A lift table stands on crossed arms. This is the arm on the outside of each pair.

Along the arm, from its middle:
- Three cross bosses, 39.9 mm outside and 40 to 42 mm long, at −450, 0 and 450 mm.
- Two cross struts, 40 mm round, welded to the inboard face at −345 and 330 mm. They tie the arm to its twin on the table's other side, and hold it sideways.
- At the stop load, 1.75 kN presses down on the upper end. The middle boss takes 16.5 kN level, from a pin loaded 45 mm inboard of the arm's middle plane.
- The arm swings from 12° to 33°. A fixed bar stands 47 mm ahead of the lower axis.
- The crossing arm's near face is 30 mm inboard of the middle plane; a fixed wall stands 24 mm outboard.
- 300,000 lifts.
- 120 arms a year.

The overhung pin bends the arm sideways as well as up and down, so I want a closed section: 60 × 30 mm box with 4 mm walls, in S355.

Beside the middle boss, lifting gives 1.75 × 430 = 753 N m, or 87 MPa. The pin's moment, 16.5 × 45 = 743 N m, splits to both sides of the boss and adds 67 MPa; the thrust along the lower half adds 26 MPa. That makes 180 MPa at the stop load. With 3 mm walls it would be about 220 MPa, and every lift would stress the arm a fifth more.

The ends run 32 mm past the outer axes. Their corners swing at 44 mm and pass the fixed bar by 3 mm.

The 40 mm holes are drilled through both walls in line. Each mouth is bevelled down to a 1 mm root, so that the boss's weld goes through the whole wall. The life of that weld remains to be tested.

CAD program (FreeCAD, mm):

```python
"""Outer arm."""

import FreeCAD as App
import Part
from FreeCAD import Vector

RIGHT = Vector(1, 0, 0)
ARM_L = 900
ARM_H = 60
ARM_W = 30
OUTER_ARM_WALL = 4
ARM_END = 32
BOSS_YS, BOSS_ROOT = (-ARM_L / 2, 0, ARM_L / 2), 1  # each boss's hole is bevelled down to a root face, so that its weld goes through the wall
BOSS_D = 40


def rounded_bar(w, h, r, length):
    bar = Part.makeBox(w, length, h, Vector(-w / 2, -length / 2, -h / 2))
    return bar.makeFillet(r, [e for e in bar.Edges if abs(e.Length - length) < 1e-6])


def box_tube(w, h, wall, length):
    outer = rounded_bar(w, h, 1.5 * wall, length)
    inner = rounded_bar(w - 2 * wall, h - 2 * wall, 0.5 * wall, length)
    return outer.cut(inner)


def arm_tube(wall):
    tube = box_tube(ARM_W, ARM_H, wall, ARM_L + 2 * ARM_END)
    for y in BOSS_YS:
        tube = tube.cut(Part.makeCylinder(BOSS_D / 2, ARM_W, Vector(-ARM_W / 2, y, 0), RIGHT))
    mouths = [e for e in tube.Edges
              if isinstance(e.Curve, Part.Circle) and abs(abs(e.CenterOfMass.x) - ARM_W / 2) < 1e-3]
    return tube.makeChamfer(wall - BOSS_ROOT, mouths)


def make_outer_arm():
    """Its 4 mm wall takes the moment of the overhung centre pin."""
    return arm_tube(OUTER_ARM_WALL)


result = make_outer_arm()
Part.show(result)
```
